A fascia closes a parcel robot's nose and carries its lamp and bumper. It is bonded to a flat face that leans forward by 17.5 degrees, 137 mm to each side at 167 mm above the floor and 188 at 15. Behind the fascia that face has an opening, 100 mm to each side at 160 mm high and 128 from 60 down to 19, and its lower edge is cut away for 84 mm to each side. A steel beam stands parallel to that face, 28 mm ahead, with four M4 threads 33 mm high, at 33 and 99 mm to each side; the bumper is screwed to them through the fascia. The bumper's rim is 102 mm to each side at 94 mm high and 160 at 20, with two small screws 66 mm out and 74 high. A self-adhesive safety strip, 180 x 15 mm, lies 56 mm high, and its lead leaves 84 mm to the left. The lamp is a T, 62 mm wide and 41 high, with its top at 159 mm. Bumps are frequent, the hall is dry, and 200 are needed a year.

The beam takes the blows, so the fascia only has to fill the space and can be thin: 2 mm ABS, vacuum formed. It is 30 mm deep, so its inner face touches the beam. The bumper's screws then clamp it against steel and don't bend it.

The front is one flat face, 104 mm to each side at 96 mm high and 165 at 18. It supports the bumper's rim and gives the safety strip an even base. Above it the surface steps back to a steep facet for the lamp, which faces someone ahead.

At its rear edge the outline stays 2 to 6 mm inside that of the face it is bonded to. Where that face is cut away, the fascia's lower edge is free for 84 mm to each side. The facet is 33 mm high, so the lamp's foot runs 11 mm on into the slope below it. The lamp's window has 0.6 mm of play, and 1.3 mm under that foot. It is routed with the piece on its face, and the four 4.5 mm, two 3.4 mm and one 5 mm holes are drilled in the same direction.

CAD program (build123d, mm):

```python
"""Fascia. The origin lies on the floor; x runs to the robot's left, y up the lean, and z out at right angles to the face it is bonded to, which lies at z = 50."""

import math
from build123d import *

SIDES = (-1, 1)
CLEAR = {3: 3.4, 4: 4.5, 5: 5.5, 6: 6.6, 8: 9}  # clearance holes, ISO 273
RAKE = 17.5
BAND_DEPTH = 50
FASCIA_DEPTH = 80
FASCIA_WALL = 2
FASCIA_ROWS = [
    (BAND_DEPTH, 0, [(133, 164, 15), (184, 17, 7)]),
    (56, 2.5, [(131, 161, 14), (182, 17, 7)]),
    (63, 3, [(110, 128, 10), (176, 17.5, 7)]),
    (FASCIA_DEPTH, 5, [(104, 96, 11), (165, 18, 7)]),
]
NOTCH_Y = (-99, -33, 33, 99)
BUMPER_SCREW_Z = 33  # over the floor
BUMPER_BOSS = (66, 74, 6)  # (half width, height, diameter)
EDGE_Z = 56
EDGE_LEAD = 84
EDGE_HOLE = 5
LENS_TOP_Z = 159
LENS_BAR, LENS_STEM, LENS_FOOT, LENS_BAR_H, LENS_H = 62, 31, 17, 7, 41
LENS_PLAY = 0.6


def eased(before, corner, after, blend):
    """The control points of a blend round a corner."""
    a, b = (corner + (p - corner) * min(blend / (p - corner).length, 0.46) for p in (before, after))
    return [a, corner, b]


def inward(net, wall, past):
    """The control net one wall further in. An open end stays flat, and reaches on by past."""
    count, middle = len(net[0]), sum((p for ring in net for p in ring), Vector()) / (len(net) * len(net[0]))
    normals = [[[((ring[(j + b) % count] - p) * b).cross((net[i + a][j] - p) * a).normalized() for a in SIDES if 0 <= i + a < len(net) for b in SIDES]
                for j, p in enumerate(ring)] for i, ring in enumerate(net)]
    way = -math.copysign(wall, sum(n[0].dot(p - middle) for ring, row in zip(net, normals) for p, n in zip(ring, row)))
    mitre = lambda ns: (m := sum(ns, Vector())) * (len(ns) / m.dot(m))
    moved = [[p + mitre(ns) * way for p, ns in zip(ring, row)] for ring, row in zip(net, normals)]
    for end, near in ((0, 1), (-1, -2)):
        a, b, c = net[end][1], net[end][count // 3 + 1], net[end][-2]
        normal = (b - a).cross(c - a).normalized()
        if abs(rise := normal.dot(a - net[near][1])) > 1e-6:
            level = normal.dot(a) + math.copysign(past, rise)
            moved[end] = [q + (p - q) * ((level - normal.dot(q)) / normal.dot(p - q)) for p, q in zip(moved[end], moved[near])]
    return moved


def skin(rings, wall=0, past=1):
    """A faceted loft through rings (blend, [(corner, blend), ...]) with every crease blended. With wall: the room inside it."""
    rounded = [[p for k, (corner, blend) in enumerate(ring) for p in eased(ring[k - 1][0], corner, ring[(k + 1) % len(ring)][0], blend)] for _, ring in rings]
    net = [rounded[0]]
    for k in range(1, len(rings) - 1):
        net += [list(row) for row in zip(*(eased(*line, rings[k][0]) for line in zip(*rounded[k - 1:k + 2])))]
    net.append(rounded[-1])
    net = [ring + ring[:1] for ring in (inward(net, wall, past) if wall else net)]
    around = [s for k in range(0, len(net[0]) - 1, 3) for s in (slice(k, k + 3), slice(k + 2, k + 4))]
    along = [s for k in range(0, len(net) - 1, 3) for s in (slice(k, k + 2), slice(k + 1, k + 4))][:-1]
    faces = [Face(Wire([Edge.make_bezier(*ring[s]) if len(ring[s]) > 2 else Edge.make_line(*ring[s]) for s in around])) for ring in (net[0], net[-1])]
    for patch in ([ring[s] for ring in net[t]] for t in along for s in around):
        a, b, c, d = patch[0][0], patch[0][-1], patch[-1][-1], patch[-1][0]
        flat = len(patch) == len(patch[0]) == 2 and abs((b - a).cross(d - a).normalized().dot(c - a)) < 1e-8
        faces.append(Face(Wire.make_polygon([a, b, c, d])) if flat else Face.make_bezier_surface(patch))
    return Solid(Shell(faces))


def capped(rings):
    """Closes the last ring with a flat face."""
    middle = sum((p for p, _ in rings[-1][1]), Vector()) / len(rings[-1][1])
    return [*rings, (0, [((middle + p) / 2, blend / 2) for p, blend in rings[-1][1]])]


def sin(degrees):
    return math.sin(math.radians(degrees))


def cos(degrees):
    return math.cos(math.radians(degrees))


def raked(y, z, depth):
    """The program's coordinates of a point that lies y across, z over the floor, and depth out from the program's XY plane."""
    return Vector(y, (z + depth * sin(RAKE)) / cos(RAKE), depth)


def arches(rows):
    return capped([(blend, [(raked(s * y, z, depth), b) for s in (1, -1) for y, z, b in corners[::s]]) for depth, blend, corners in rows])


def both_halves(half):
    """An outline that is symmetric about its second axis."""
    return [(s * a, b) for s in (1, -1) for a, b in half[::s]]


FACET_TOP, FACET_FOOT = (raked(0, corners[0][1], depth) for depth, _, corners in FASCIA_ROWS[1:3])
FACET_UP = (FACET_TOP - FACET_FOOT).normalized()
LENS_SEAT = Plane(FACET_TOP - FACET_UP * (FASCIA_ROWS[1][2][0][1] - LENS_TOP_Z + 1), (1, 0, 0), Vector(1, 0, 0).cross(FACET_UP)).offset(-FASCIA_WALL)
LENS_OUTLINE = both_halves([(LENS_BAR / 2, 0), (LENS_BAR / 2 - 2, -LENS_BAR_H), (LENS_STEM / 2, -LENS_BAR_H), (LENS_FOOT / 2, -LENS_H)])
LENS_WINDOW = [(x, LENS_SEAT.from_local_coords((x, y, FASCIA_WALL / 2)).Y) for x, y in LENS_OUTLINE]
BUMPER_SCREWS = [tuple(raked(y, BUMPER_SCREW_Z, FASCIA_DEPTH))[:2] for y in NOTCH_Y]
BUMPER_BOSSES = [tuple(raked(s * BUMPER_BOSS[0], BUMPER_BOSS[1], FASCIA_DEPTH))[:2] for s in SIDES]
EDGE_AT, EDGE_LEAD_AT = (tuple(raked(y, EDGE_Z, FASCIA_DEPTH))[:2] for y in (0, EDGE_LEAD))


def outline(points, radius):
    """A polygon with round corners; radius may be a list, with 0 for a sharp corner."""
    radii = radius if isinstance(radius, list) else [radius] * len(points)
    face = Face(Wire.make_polygon([(*p, 0) for p in points]))
    for point, r in zip(points, radii):
        if r:
            face = face.fillet_2d(r, [face.vertices().sort_by_distance((*point, 0))[0]])
    return face if face.normal_at().Z > 0 else -face


def shell(rings, wall):
    return skin(rings) - skin(rings, wall)


def lens_window():
    return offset(outline(LENS_WINDOW, 2), LENS_PLAY).face()


window = lens_window()
with BuildPart() as fascia:
    add(shell(arches(FASCIA_ROWS), FASCIA_WALL))
    with BuildSketch():
        add(window)
        with Locations(*BUMPER_SCREWS):
            Circle(CLEAR[4] / 2)
        with Locations(*BUMPER_BOSSES):
            Circle(CLEAR[3] / 2)
        with Locations(EDGE_LEAD_AT):
            Circle(EDGE_HOLE / 2)
    extrude(amount=FASCIA_DEPTH, mode=Mode.SUBTRACT)

result = fascia.part
```
